The oven's belt is tightened by sliding two flange bearings along slotted walls. I need the part behind each wall that receives the bearing's bolts; two per oven, 800 a year.

Each bearing has two M10 x 25 bolts, 90 mm apart on a level line. They pass through a 12 mm flange, a 2 mm washer and 1.5 mm of steel wall. The slots are 11 high and 31 long, so the bearing and this part move 10 mm either way together.

The fitter tightens the bolts from the front of the wall and can't hold anything behind it. At one wall the only way in is an opening 124 wide and 44 high, centred 65 mm below the bolts. The hollow behind is 62 mm deep.

A separate jack screw bears the belt's pull of up to 101 N, so the bolts only have to clamp. The place is dry and warm.

Loose nuts would turn behind the wall, where no spanner reaches. One bar with both threads can't: each bolt stops it from turning about the other.

I use S235 flat bar of 20 x 10, sawn to 114 and tapped M10 at two places 90 apart. After flange, washer and wall, 9.5 mm of each bolt is left (25 - 12 - 2 - 1.5). A 10 mm bar uses all of it, and that is more thread than an ordinary M10 nut has.

The 20 mm side lies across the slot. It bears on 4.5 mm of wall above and below the 11 mm gap, wherever the bearing stands.

At 114 long the bar has 12 mm of steel beyond each thread's centre, and passes the 124 mm opening with 10 to spare.

Zinc plating keeps the threads free, since the bolts are loosened whenever the belt is adjusted.

CAD program (build123d, mm):

```python
"""Nut bar."""

from build123d import *

BAR, BAR_W = 10, 20  # flat bar: thickness, width
BEARING_BOLTS = 90
NUT_BAR_L = 114


def pad(size, z0, z1, radius=0, points=((0, 0),), plane=Plane.XY, mode=Mode.ADD):
    """Rectangles on the plane, extruded from z0 to z1."""
    with BuildSketch(plane.offset(z0)) as outline:
        with Locations(*points):
            if radius:
                RectangleRounded(*size, radius)
            else:
                Rectangle(*size)
    extrude(outline.sketch, z1 - z0, dir=plane.z_dir, mode=mode)


def boss(d, z0, z1, points=((0, 0),), plane=Plane.XY, mode=Mode.ADD):
    """Circles on the plane, extruded from z0 to z1."""
    with BuildSketch(plane.offset(z0)) as outline:
        with Locations(*points):
            Circle(d / 2)
    extrude(outline.sketch, z1 - z0, dir=plane.z_dir, mode=mode)


def bore(d, z0, z1, points=((0, 0),)):
    boss(d, z0, z1, points, mode=Mode.SUBTRACT)


with BuildPart() as bar:
    pad((NUT_BAR_L, BAR_W), 0, BAR)
    bore(10, 0, BAR, [(-BEARING_BOLTS / 2, 0), (BEARING_BOLTS / 2, 0)])  # tapped M10

result = bar.part
```
